Children must not be able to open the gas of an outdoor fire, so its valve is turned by a loose hand tool that the owner takes away. The valve's stem ends in a 6.35 mm square, 9 mm long, on a round shoulder 11 mm across. Measured outwards from that shoulder, the square lies in a 15 mm bore that ends at 26.5 mm with a mouth widened to 18 mm, and the surrounding flange ends at 29 mm. The user can't see the square. The valve turns half a turn between stops, and the tool must show which way it stands. A hand may apply 6 N·m against a stop, or 150 N sideways 130 mm from the shoulder. It is used outdoors; 300 a year.

Shank, oval bow and pointer form one investment casting in stainless 304. But for a small flat on the tip, where the gate is ground off, the shape is symmetrical about the plane of the bow, where the wax die parts.

The 14 mm tip fits the bore with 0.5 mm a side. Its 1 mm chamfer enters the 18 mm mouth from up to 3 mm off centre. A 10 mm countersink then finds the square unseen.

The socket is 6.6 mm square and 9.5 mm deep, so the tip seats on the shoulder. It is broached over a 6.8 mm pilot hole drilled 12 mm deep, which leaves only the corners to cut and room for chips.

The shank is 12 mm thick. With 150 N at 130 mm, it bends about 99 mm out from its thinner part: 14.9 N·m on 170 mm³, 88 MPa, which 304 carries. The bow is 72 mm wide, so 6 N·m takes 83 N at each side. A pointer stands out 12 mm on one side: put in pointing left while the valve is shut, it points right when open. The square allows three other ways in, so the user has to know this.

The model, in FreeCAD:

```python
"""Key."""

import math
import FreeCAD as App
import Part
from FreeCAD import Vector

KEY_D = 12
KEY_L = 130
KEY_TIP_D, KEY_TIP_L, KEY_NECK, GATE_FLAT = 14, 28, 3, 0.7
KEY_SOCKET, KEY_SOCKET_L, KEY_PILOT, KEY_PILOT_L = 6.6, 9.5, 6.8, 12  # broached for the 1/4 in square
KEY_LEAD, KEY_MOUTH = 1, 10  # the chamfer finds the valve's bore, and the countersink the stem
BOW_W, BOW_H, BOW_RIM, BOW_T, BOW_EDGE = 72, 36, 6, 7, 2
POINTER_L, POINTER_W, POINTER_T = 12, 8, 4  # put in pointing left, it points right while the gas is open


def drill_hole(diameter, depth, point=140):
    """A blind hole down from z = 0, with the drill's point beyond its depth."""
    r = diameter / 2
    tip = depth + r / math.tan(math.radians(point / 2))
    profile = Part.makePolygon(
        [Vector(0, 0, 0), Vector(0, 0, -tip), Vector(r, 0, -depth), Vector(r, 0, 0), Vector(0, 0, 0)]
    )
    return Part.Face(profile).revolve(Vector(0, 0, 0), Vector(0, 0, 1), 360)


def oval_plate(width, height):
    """An upright elliptical plate, as thick as the bow and centred on it."""
    center = Vector(0, BOW_T / 2, KEY_L + BOW_H / 2)
    ellipse = Part.Ellipse(center + Vector(width / 2, 0, 0), center + Vector(0, 0, height / 2), center)
    return Part.Face(Part.Wire([ellipse.toShape()])).extrude(Vector(0, -BOW_T, 0))


def key_casting():
    top = KEY_L + BOW_RIM - BOW_EDGE
    bow = oval_plate(BOW_W, BOW_H).cut(oval_plate(BOW_W - 2 * BOW_RIM, BOW_H - 2 * BOW_RIM))
    bow = bow.makeFillet(BOW_EDGE, [e for e in bow.Edges if isinstance(e.Curve, Part.Ellipse)])

    pointer_length = POINTER_L + BOW_RIM - BOW_EDGE
    r = POINTER_W / 2
    x2 = BOW_W / 2 + POINTER_L
    x1 = x2 - pointer_length
    y = POINTER_T / 2
    z = KEY_L + BOW_H / 2
    slot = Part.Wire([
        Part.LineSegment(Vector(x1 + r, y, z - r), Vector(x2 - r, y, z - r)).toShape(),
        Part.Arc(Vector(x2 - r, y, z - r), Vector(x2, y, z), Vector(x2 - r, y, z + r)).toShape(),
        Part.LineSegment(Vector(x2 - r, y, z + r), Vector(x1 + r, y, z + r)).toShape(),
        Part.Arc(Vector(x1 + r, y, z + r), Vector(x1, y, z), Vector(x1 + r, y, z - r)).toShape(),
    ])
    pointer = Part.Face(slot).extrude(Vector(0, -POINTER_T, 0))

    outline = Part.makePolygon([
        Vector(KEY_D / 2 - BOW_EDGE, 0, top),
        Vector(0, 0, top),
        Vector(0, 0, 0),
        Vector(KEY_TIP_D / 2 - KEY_LEAD, 0, 0),
        Vector(KEY_TIP_D / 2, 0, KEY_LEAD),
        Vector(KEY_TIP_D / 2, 0, KEY_TIP_L),
        Vector(KEY_D / 2, 0, KEY_TIP_L + KEY_NECK),
        Vector(KEY_D / 2, 0, top - BOW_EDGE),
    ])
    inset = BOW_EDGE * (1 - math.sqrt(0.5))
    rounding = Part.Arc(
        Vector(KEY_D / 2, 0, top - BOW_EDGE),
        Vector(KEY_D / 2 - inset, 0, top - inset),
        Vector(KEY_D / 2 - BOW_EDGE, 0, top),
    ).toShape()
    shank = Part.Face(Part.Wire(outline.Edges + [rounding])).revolve(
        Vector(0, 0, 0), Vector(0, 0, 1), 360
    )

    gate = Part.makeBox(
        2 * KEY_TIP_D, KEY_TIP_D, KEY_L, Vector(-KEY_TIP_D, KEY_TIP_D / 2 - GATE_FLAT, -1)
    )
    return bow.fuse(pointer).fuse(shank).cut(gate)  # the casting's gate is ground off this flat


pilot = drill_hole(KEY_PILOT, KEY_PILOT_L, 118).rotated(Vector(0, 0, 0), Vector(1, 0, 0), 180)
countersink = Part.makeCone(KEY_MOUTH / 2, 0, KEY_MOUTH / 2)
socket = Part.makeBox(
    KEY_SOCKET, KEY_SOCKET, KEY_SOCKET_L, Vector(-KEY_SOCKET / 2, -KEY_SOCKET / 2, 0)
)

result = key_casting().cut(pilot).cut(countersink).cut(socket)
Part.show(result)
```
